A turning arm must keep meat from settling on the floor and wall of a steel vessel. This piece is the arm's wiping edge. The datum is the vessel's axis at floor level; r is radius, z height.

- Floor: flat to r 92, then a 480 mm arc through 20 degrees, then a 67 mm corner radius into the wall at r 300.
- Carrier: a steel band whose edge keeps 20 mm from floor and wall, 60 mm wide. Its mounting face is 10 mm off the plane through the axis.
- M8 threads at (r, z) 85, 42; 165, 49; 228, 66; 258, 150; 258, 255; 258, 360. A 3 mm steel strip clamps over the piece.
- The hub has a radius of 40 mm.
- Sweep up to z 400, within 5 mm of the steel but never touching. The vessel may be a few millimetres out of round.
- 25 rpm; up to 400 Nm on the arm. Meat, brine and cleaning agents.
- 60 a year.

Steel close to steel would score the vessel if it ever touched, so the edge is plastic: blue HDPE, which is food grade, ignores brine and shows up in meat if a chip breaks off. It is routed from 12 mm sheet, which gives the curved outline without a mould.

The outer edge follows floor and wall at 2 mm. Because the sheet lies 10 to 22 mm off the axis plane, the real gap at the wall is 1.2 to 1.8 mm. The holes are 14 mm for M8 screws, so the piece shifts 3 mm each way and can be set to the vessel as built; the steel strip spreads the clamping over these large holes.

The edge overhangs the carrier by 18 mm. If 400 Nm acts along about 600 mm of edge, the load is near 3 N/mm and bends the plastic at only about 2 MPa. The band is 62 mm wide, starts 8 mm clear of the hub, and has 12 mm radii at its top. The outer radius draws the edge back from the wall over the band's last 12 mm. A band that ended at z 400 would leave the last 3 mm below that height more than 5 mm from the steel, and the very top about 13 mm. So the band ends at z 412, and its straight edge reaches z 400.

CAD program (FreeCAD, mm):

```python
"""Scraper, drawn lying flat: x is the radius r and y the height z of the brief; the sheet's thickness runs along the program's z, whose zero is a face of the sheet and not the plane through the axis."""

from math import cos, radians, sin
import FreeCAD as App
import Part
from FreeCAD import Vector

R = 300
FLAT_R, DISH_R, DISH_ANGLE = 92, 480, 20
KNUCKLE_R = (R - FLAT_R - DISH_R * sin(radians(DISH_ANGLE))) / (1 - sin(radians(DISH_ANGLE)))
HUB_D = 80
SCRAPER_T = 12
SCRAPER_GAP = 2
SCRAPER_H = 412  # the straight edge must reach 400, and the 12 radius at the top begins there
SCRAPER_HOLE = 14  # the scraper shifts 3 each way, to be set up to wall and floor
SCRAPER_BOLTS = [(85, 42), (165, 49), (228, 66), (258, 150), (258, 255), (258, 360)]


def arc(centre, radius, start, end):
    """An arc about centre, its angles in degrees from straight down towards +x."""
    points = []
    for angle in (start, (start + end) / 2, end):
        a = radians(angle)
        points.append(centre + Vector(radius * sin(a), -radius * cos(a), 0))
    return Part.Arc(*points)


def dish_line(inset, start):
    """The inside of the bottom, from its middle to the wall, drawn in by inset."""
    a = radians(DISH_ANGLE)
    dish_centre = Vector(FLAT_R, DISH_R, 0)
    knuckle_centre = Vector(R - KNUCKLE_R, DISH_R - (DISH_R - KNUCKLE_R) * cos(a), 0)
    return [
        Part.LineSegment(Vector(start, inset, 0), Vector(FLAT_R, inset, 0)),
        arc(dish_centre, DISH_R - inset, 0, DISH_ANGLE),
        arc(knuckle_centre, KNUCKLE_R - inset, DISH_ANGLE, 90),
    ]


def blade(inset, width, start, t):
    """A band that follows floor and wall."""
    back = inset + width
    line = dish_line(inset, start)
    wall = Part.makePolygon([
        line[-1].EndPoint,
        Vector(R - inset, SCRAPER_H, 0),
        Vector(R - back, SCRAPER_H, 0),
        Vector(R - back, back + 90, 0),
    ])
    corner = arc(Vector(R - back - 90, back + 90, 0), 90, 90, 0)
    floor = Part.makePolygon([
        Vector(R - back - 90, back, 0),
        Vector(start, back, 0),
        Vector(start, inset, 0),
    ])
    edges = [c.toShape() for c in line] + wall.Edges + [corner.toShape()] + floor.Edges
    band = Part.Face(Part.Wire(edges)).extrude(Vector(0, 0, t))
    top_corners = [
        e for e in band.Edges
        if e.BoundBox.YMin > SCRAPER_H - 0.01 and e.BoundBox.XLength < 0.01 and e.BoundBox.ZLength > t - 0.01
    ]
    return band.makeFillet(12, top_corners)


holes = [
    Part.makeCylinder(SCRAPER_HOLE / 2, SCRAPER_T + 2, Vector(x, y, -1))
    for x, y in SCRAPER_BOLTS
]
scraper = blade(SCRAPER_GAP, 62, HUB_D / 2 + 8, SCRAPER_T).cut(holes)

result = scraper
Part.show(result)
```
